This is the face to which customers bolt their grippers on a 3 kg robot arm, to ISO 9409-1-31.5-4-M5, and it turns with the wrist reducer's output at up to 18 N m; 300 are made a year, for press shops. Measured down from the output's face (19 mm bore, eight M3 threads on 44 mm, 7.5 mm deep), the forearm's underside lies at 8.5 mm, and a lip seal for a 60 mm shaft fills the last 6 mm above it. Upward, the part must also hold two ball bearings of 6 mm bore, between 31 and 41 mm, through the reducer's 14 mm bore, which spins round it at up to 5,000 rpm, and clamp their inner rings from above. That bore begins 4 mm above the output's face, and from 28.5 mm up it narrows to 11 mm, in the pulley that carries the bearings. The heads of the reducer's own screws stand round the output, outside a 58.5 mm circle, and reach 2 mm below its face.

Flange and bearing post are one turned piece, so no further joint comes between the output and the bearings. It is of stainless steel 303, since the seal runs on it and the tool face stays bare.

The disc is 11 mm thick and 64 mm across. Its 60 mm land carries the seal, and a 2 mm rim covers the seal's lip from below with a 0.5 mm gap. Above the land the disc narrows to 56 mm, which passes the reducer's screw heads by 1.25 mm. A spigot of 18.97 mm centres the flange in the output. Eight M3 screws go in from the tool face with their heads sunk 5 mm. At 18 N m each carries 18 / 0.022 / 8 = 102 N, which friction between the flange and the output's face holds: an M3 of class 8.8, tightened to 1.1 N m, clamps with 1.1 / (0.2 x 0.003) = 1,830 N, and at a friction coefficient of 0.1 that holds 183 N.

The tool face has a 20 mm recess, four M5 threads and a 5 mm pin hole. The post is 12 mm thick, which leaves 1 mm to the reducer's spinning bore, tapers to 8 mm where it enters the pulley, and steps to 5.98 mm for the bearings. An M3 thread in its end takes the clamping screw.

The model, in CadQuery:

```python
"""Tool flange. The tool face is z = 0, and the output's face lies on it at z = 11; WRIST_Z and FLANGE_Z are heights in the whole robot."""

import math
import cadquery as cq

LEAD_IN = 0.5
EDGE_BREAK = 0.3  # all cut edges that a hand meets are chamfered so much or tumbled, also where it isn't drawn
POINT = math.tan(math.radians(20))  # of a 140 degree drill
SPIGOT_PLAY = 0.03


def cutter(steps, mouth=EDGE_BREAK, pointed=True):
    """A stepped drill that cuts upwards from z = 0, from steps (diameter, depth), with a chamfer at its mouth."""
    r = steps[0][0] / 2
    side = [(r + mouth + 0.2, -0.2), (r, mouth)] if mouth else [(r, -0.5)]
    for d, depth in steps:
        if d / 2 != side[-1][0]:
            side.append((d / 2, side[-1][1]))
        side.append((d / 2, depth))
    tip = side[-1][0] * POINT if pointed else 0
    profile = [(0, side[0][1]), *side, (0, side[-1][1] + tip)]
    return cq.Workplane("XZ").polyline(profile).close().revolve(360, (0, 0, 0), (0, 1, 0))


def ring(tool, d, count, start):
    """Copies of a tool on a circle about z."""
    shape = tool.val()
    return cq.Workplane("XY").polarArray(d / 2, start, 360, count).eachpoint(lambda loc: shape.moved(loc))


# the wrist gear, size 14, short
GEAR_OUT_Z, GEAR_OUT_PCD, GEAR_OUT_SCREWS = 9, 44, 8
GEAR_BORE, GEAR_IN_Z = 14, -19.5

MARK_W = 3  # of the zero marks
WRIST_Z = 292
WRIST_OUT, WRIST_IN = WRIST_Z - GEAR_OUT_Z, WRIST_Z - GEAR_IN_Z
TIP_SEAT_Z = 2.5
TIP_RETAINER_Z = TIP_SEAT_Z + 2 * 5  # two 686 bearings
FLANGE_Z = 272
FLANGE_D = 64
LAND_D = 60
FLANGE_HIGH = WRIST_OUT - FLANGE_Z
SPIGOT_R = (GEAR_BORE + 5 - SPIGOT_PLAY) / 2
POST_D, POST_JOURNAL, POST_Z = 12, 6 - 0.02, WRIST_IN - FLANGE_Z
POST_SHOULDER, POST_TOP = POST_Z + TIP_SEAT_Z, POST_Z + TIP_RETAINER_Z - 0.2  # a screw and washer clamp the inner rings, which take the input's thrust

# half section (radius, z)
FLANGE = [
    (10, LEAD_IN),
    (10 + LEAD_IN, 0),
    (FLANGE_D / 2 - LEAD_IN, 0),
    (FLANGE_D / 2, LEAD_IN),
    (FLANGE_D / 2, 2 - LEAD_IN),
    (FLANGE_D / 2 - LEAD_IN, 2),
    (LAND_D / 2, 2),
    (LAND_D / 2, 8),
    (28, 8.7),
    (28, FLANGE_HIGH - LEAD_IN),
    (28 - LEAD_IN, FLANGE_HIGH),
    (SPIGOT_R, FLANGE_HIGH),
    (SPIGOT_R, FLANGE_HIGH + 2.5 - LEAD_IN),
    (SPIGOT_R - LEAD_IN, FLANGE_HIGH + 2.5),
    (POST_D / 2, FLANGE_HIGH + 2.5),
    (POST_D / 2, POST_Z - 1),
    (4, POST_Z + 1),
    (4, POST_SHOULDER),
    (POST_JOURNAL / 2, POST_SHOULDER),
    (POST_JOURNAL / 2, POST_TOP - LEAD_IN),
    (POST_JOURNAL / 2 - LEAD_IN, POST_TOP),
    (0, POST_TOP),
    (0, 6),
    (10, 6),
]

# M3, 6 deep
POST_THREAD = cutter([(3, 6), (2.5, 7.5)], mouth=0).rotate((0, 0, 0), (1, 0, 0), 180).translate((0, 0, POST_TOP))
FLANGE_MARK = cutter([(MARK_W, 2)], pointed=False).translate((FLANGE_D / 2, 0, 0))  # the wrist's zero mark, across from the pin hole
# counterbored for M3
FLANGE_HOLES = ring(cutter([(6.2, 5), (3.4, FLANGE_HIGH + 0.5)], pointed=False), GEAR_OUT_PCD, GEAR_OUT_SCREWS, 180 / GEAR_OUT_SCREWS)
# M5, 7 deep
TOOL_THREADS = ring(cutter([(5, 7), (4.2, 9.4)]), 31.5, 4, 45)
# reamed 6 deep
TOOL_PIN = cutter([(5, 6), (4.8, 7)]).translate((-31.5 / 2, 0, 0))

flange = (
    cq.Workplane("XZ")
    .polyline(FLANGE)
    .close()
    .revolve(360, (0, 0, 0), (0, 1, 0))
    .cut(FLANGE_HOLES)
    .cut(TOOL_THREADS)
    .cut(TOOL_PIN)
    .cut(FLANGE_MARK)
    .cut(POST_THREAD)
)

result = flange
```
